Ten motor leads leave a cast flange through a slot in its flat top, sealed by a rubber grommet; this part holds the grommet down against splashing water. Datum is the slot's centre on that flat. The grommet's foot is a round-ended oval of 36.8 × 8.6 mm, 1.25 mm thick, with a sealing lip 0.45 mm proud underneath. Its body is 35.2 × 7 mm, narrows by 1 degree a side up to 6 mm, then faster to its top at 10 mm. Four M1.6 threads lie 21 mm either way along the slot and 2.8 mm to each side. The flat is 48 mm long and reaches 4.5 mm to the front and 7 mm to the rear; an adjoining plate carries on almost level in front. 3,000 a year.

The plate has to press evenly on a long thin foot, so stiffness counts. Glass-filled nylon is stiff for a moulding and needs no insulation from the leads.

The base is 47 × 11 mm and 2.4 mm thick. A pocket in its underside takes the 1.25 mm foot with 0.1 mm to spare all round. When the base is screwed down flat, the lip is squeezed by its full 0.45 mm. A collar 1.2 mm thick rises to 6 mm round the grommet's body. It supports the rubber where the leads bend and stiffens the base along its length.

The four screws sit at the ends, because the slot takes up the middle. The base will therefore bow a little between them, and the seal there must be tested. Two of the screw heads are sunk 1.2 mm. The mould parts on the underside, and its core forms the pocket.

The part in CadQuery (millimetres):

```python
"""Lead outlet."""

import cadquery as cq

CLEAR = {1.6: 1.8, 3: 3.4, 4: 4.5, 5: 5.5, 6: 6.6, 8: 9}  # clearance holes, ISO 273
OUTLET_L = 47
OUTLET_W = 11
OUTLET_T = 2.4
COLLAR_H = 6
COLLAR_WALL = 1.2
OUTLET_SCREW_X = 21
OUTLET_SCREW_Y = 2.8
OUTLET_SINK = 1.2
GROMMET_L = 35.2
GROMMET_W = 7
GROMMET_FOOT = 0.8
FOOT_RECESS = 1.25

OUTLET_SCREWS = [(x * OUTLET_SCREW_X, y * OUTLET_SCREW_Y) for y in (1, -1) for x in (-1, 1)]

collar = (
    cq.Workplane("XY", origin=(0, 0, OUTLET_T))
    .slot2D(GROMMET_L + 2 * COLLAR_WALL, GROMMET_W + 2 * COLLAR_WALL)
    .extrude(COLLAR_H - OUTLET_T, taper=1.5)
)
opening = cq.Workplane("XY").slot2D(GROMMET_L, GROMMET_W).extrude(COLLAR_H, taper=1)
recess = (
    cq.Workplane("XY")
    .slot2D(GROMMET_L + 2 * GROMMET_FOOT + 0.2, GROMMET_W + 2 * GROMMET_FOOT + 0.2)
    .extrude(FOOT_RECESS)
)

outlet = (
    cq.Workplane("XY")
    .rect(OUTLET_L, OUTLET_W)
    .extrude(OUTLET_T)
    .edges("|Z")
    .fillet(1.2)
    .pushPoints([(side * OUTLET_L / 2, 0) for side in (-1, 1)])
    .circle(2.4 / 2)
    .cutBlind(OUTLET_T)
    .union(collar)
    .cut(opening)
    .cut(recess)
    .pushPoints(OUTLET_SCREWS)
    .circle(CLEAR[1.6] / 2)
    .cutBlind(OUTLET_T)
    .copyWorkplane(cq.Workplane("XY", origin=(0, 0, OUTLET_T)))
    .pushPoints(OUTLET_SCREWS[:2])
    .circle(3.5 / 2)
    .cutBlind(-OUTLET_SINK)
)

result = outlet
```
